Keep dust out of a linear ball bushing and grease in, at one end of it. Heights count outward from the seal's back.

- Shaft: 10 mm g6, sliding both ways at 0.3 m/s, fed in from outside or inside.
- A steel washer is bonded into the back: 14.8 mm outside, 13.2 mm bore, heights 0 to 0.3 mm.
- Sleeve: a groove of 15.5 mm diameter lies between heights 0.5 and 1.15 mm; from 0.5 down to 0.2 mm it tapers to the 14.9 mm bore behind. The mouth outside it is 14.9 mm, and the rim is at 1.75 mm; nothing may stand beyond it.
- The seal is pushed in through that mouth, can go 0.2 mm too deep, and must then hold by itself.
- Two seals and the balls together may take 1.5 N to start moving.
- Lithium grease, -10 to +70 °C.
- Yearly need: 400,000.

Grease and a sliding shaft call for nitrile rubber, compression moulded straight onto the washer.

- The lip's bore is 9.8 mm, 0.2 mm under the shaft: enough to wipe, while keeping drag low. Drag remains to be tested.
- The lip points outward, so it scrapes dust away from the balls. It ends at 1.35 mm, 0.4 mm below the rim.
- A 0.15 mm chamfer at the lip leads the shaft in from outside. From the back, the bore narrows from 10.5 mm and guides it the other way.
- The bead is 15.75 mm across, 0.25 mm over its groove, so it is squeezed and closes the way round the outside.
- The bead slopes up from 14.8 mm on its inner side, which eases it through the mouth. Its flat outer side, at 1.15 mm, catches behind the shoulder.

The model, in OpenSCAD:

```openscad
// Seal.

$fn = 96;

SHAFT_D = 10;  // LM10 rod, g6
LENGTH = 29;
MOUTH_D = 14.9;
MOUTH_L = 0.6;
SEAL_SEAT_D = 15.5;
RECESS_L = 2.35;
SEAT_Z = LENGTH / 2 - RECESS_L;
RING_T = 0.4;
WASHER_D = MOUTH_D - 0.1;
WASHER_BORE = 13.2;
WASHER_T = 0.3;
SEAL_D = SEAL_SEAT_D + 0.25;  // the bead is squeezed, and fills 83% of its groove
BEAD_W = 0.2;
BEAD_ROOT_W = 0.8;
OVERTRAVEL = 0.2;  // free room behind the seal, so that the bead springs out
SEAL_Z = SEAT_Z + RING_T + OVERTRAVEL;
SEAL_H = LENGTH / 2 - MOUTH_L - SEAL_Z;
FACE_D = 13.7;
FACE_H = 0.9;
LIP_BORE = SHAFT_D - 0.2;  // the lip wipes the rod
BACK_BORE = 10.5;
LIP_TIP_D = 10.9;
LIP_H = 1.35;
LIP_ROOT_D = 11.6;
LIP_EDGE_R = 0.15;
LIP_CHAMFER = 0.15;

// rounded outer edge of the lip, from its flank to its tip
LIP_EDGE_STEPS = 12;
lip_flank_a = atan2((LIP_ROOT_D - LIP_TIP_D) / 2, LIP_H - FACE_H);
lip_edge_x = LIP_TIP_D / 2 - LIP_EDGE_R * tan((90 - lip_flank_a) / 2);
lip_edge = [
    for (i = [0 : LIP_EDGE_STEPS])
        let (a = lip_flank_a + (90 - lip_flank_a) * i / LIP_EDGE_STEPS)
        [lip_edge_x + LIP_EDGE_R * cos(a), LIP_H - LIP_EDGE_R + LIP_EDGE_R * sin(a)]
];

module section() {
    polygon(concat(
        [
            [BACK_BORE / 2, 0], [WASHER_BORE / 2, 0],
            [WASHER_BORE / 2, WASHER_T], [WASHER_D / 2, WASHER_T],  // back and bond
            [WASHER_D / 2, SEAL_H - BEAD_ROOT_W], [SEAL_D / 2, SEAL_H - BEAD_W],  // lead-in
            [SEAL_D / 2, SEAL_H], [FACE_D / 2 + SEAL_H - FACE_H, SEAL_H],  // bead, snaps behind the mouth
            [FACE_D / 2, FACE_H], [LIP_ROOT_D / 2, FACE_H]  // face
        ],
        lip_edge,
        [[LIP_BORE / 2 + LIP_CHAMFER, LIP_H], [LIP_BORE / 2, LIP_H - LIP_CHAMFER]]  // lip
    ));
}

module seal() {
    rotate_extrude() section();
}

seal();
```
